- Steers a tricycle for children of seven to ten.
- Datum: the middle of the bar, where a 14 mm steel stem ends, shaped to fit round the bar.
- Hands: centres about 410 mm apart and 100 mm behind the stem. Each grip points backward and 26 degrees outward.
- Grips: rubber, 16 mm bore, 75 mm deep, to be stretched on by 5 to 7%. They need a straight end.
- Width over the grips at most 550 mm, for garden gates.
- Load: 150 N down at the tip of one grip.
- Left out in the rain.
- Yearly need: 20,000.

The hand positions ask for a swept-back bar, and the grips' bore asks for about 17 mm outside. One bent tube gives both. I use 17 × 2.5 mm S355, enamelled after the stem is welded on.

The middle is straight, so the stem's end meets a plain cylinder. On each side the tube turns back by 64 degrees at a 100 mm radius, nearly six diameters, which bends without wrinkling. About 87 mm of straight tube is left at each end for the 75 mm grip.

The load at a grip's tip acts about 217 mm from the stem's side: 150 × 217 = 33 Nm on a section of 363 mm³, or 90 MPa. With the twist from the swept end it comes to about 102 MPa, of 355.

The model, in FreeCAD:

```python
"""Handlebar."""

from math import cos, radians, sin, tan

import FreeCAD as App
import Part
from FreeCAD import Vector

BAR_WALL = 2.5
BAR_D = 17
BAR_KNEE = 157
BAR_ARM = 150
BAR_SWEEP = 64
BAR_BEND = 100


def polar(length, angle):
    return Vector(length * cos(radians(angle)), length * sin(radians(angle)), 0)


def bar_path():
    """The centre line of the tube, with its two knees rounded."""
    knee = Vector(BAR_KNEE, 0, 0)
    setback = BAR_BEND * tan(radians(BAR_SWEEP / 2))
    end = knee + polar(BAR_ARM, -BAR_SWEEP)
    bend = knee + polar(setback, -BAR_SWEEP)
    top = Vector(BAR_KNEE - setback, 0, 0)
    mid = top + Vector(0, -BAR_BEND, 0) + polar(BAR_BEND, 90 - BAR_SWEEP / 2)

    left_end = Vector(-end.x, end.y, 0)
    left_bend = Vector(-bend.x, bend.y, 0)
    left_top = Vector(-top.x, top.y, 0)
    left_mid = Vector(-mid.x, mid.y, 0)

    curves = [
        Part.LineSegment(end, bend),
        Part.Arc(bend, mid, top),
        Part.LineSegment(top, left_top),
        Part.Arc(left_top, left_mid, left_bend),
        Part.LineSegment(left_bend, left_end),
    ]
    return Part.Wire([curve.toShape() for curve in curves])


def sweep_circle(path, radius):
    start = BAR_KNEE * Vector(1, 0, 0) + polar(BAR_ARM, -BAR_SWEEP)
    profile = Part.Wire(Part.makeCircle(radius, start, polar(-1, -BAR_SWEEP)))
    return path.makePipeShell([profile], True, False)


path = bar_path()
d = BAR_D
wall = BAR_WALL

result = sweep_circle(path, d / 2).cut(sweep_circle(path, d / 2 - wall))
Part.show(result)
```
